A mobile robot's thin lower covers need a strut on each of the four sides that takes a 200 N horizontal kick at the bottom edge back to the frame's floor plate. Measured inward from the cover's outer face, an M4 screw comes up through the cover's hem at 12 mm, and the bend of the cover fills the first 4 mm. The floor plate begins at 218 mm on two sides and at 196 mm on the other two; air slots start at 256 mm. The hem's top is 32 mm above the floor and the plate's underside 40 mm. On the nearer two sides the strut passes a notch 21 mm wide in a wall. Dry indoor use; 600 a year, preferably all alike.

The gap between hem and floor plate is 8 mm, so a flat bar 8 mm thick fills it with no bends or packers. I take 20 × 8 mm mild steel, sawn to 230 mm and welded under the plate; 20 mm leaves half a millimetre each side in the notch.

It starts 5 mm behind the cover's face, just clear of the bend, and ends at 235 mm. That laps the plate by 17 mm on the far sides and 39 mm on the near ones, so one length serves all four and stays short of the air slots.

The kick arrives about 5 mm below the bar's middle: 200 × 5 / 213 mm³ is 5 MPa of bending, plus about 1 MPa of compression. The M4 thread goes right through the 8 mm, two diameters deep, so no nut is needed above the hem.

The part in CadQuery (millimetres):

```python
"""Skirt stay. Takes a kick on the lower cover to the floor plate.

y runs inward from the cover's outer face; z = 0 is the hem's top, 32 mm above the floor.
"""

import cadquery as cq

FOOT_SCREW = (28, 12)
STAY = (20, 230, 8)
STAY_INSET = 5

result = (
    cq.Workplane("XY")
    .box(*STAY, centered=(True, False, False))
    .translate((0, STAY_INSET, 0))
    .cut(cq.Workplane("XY").center(0, FOOT_SCREW[1]).circle(4 / 2).extrude(STAY[2]))
)
```
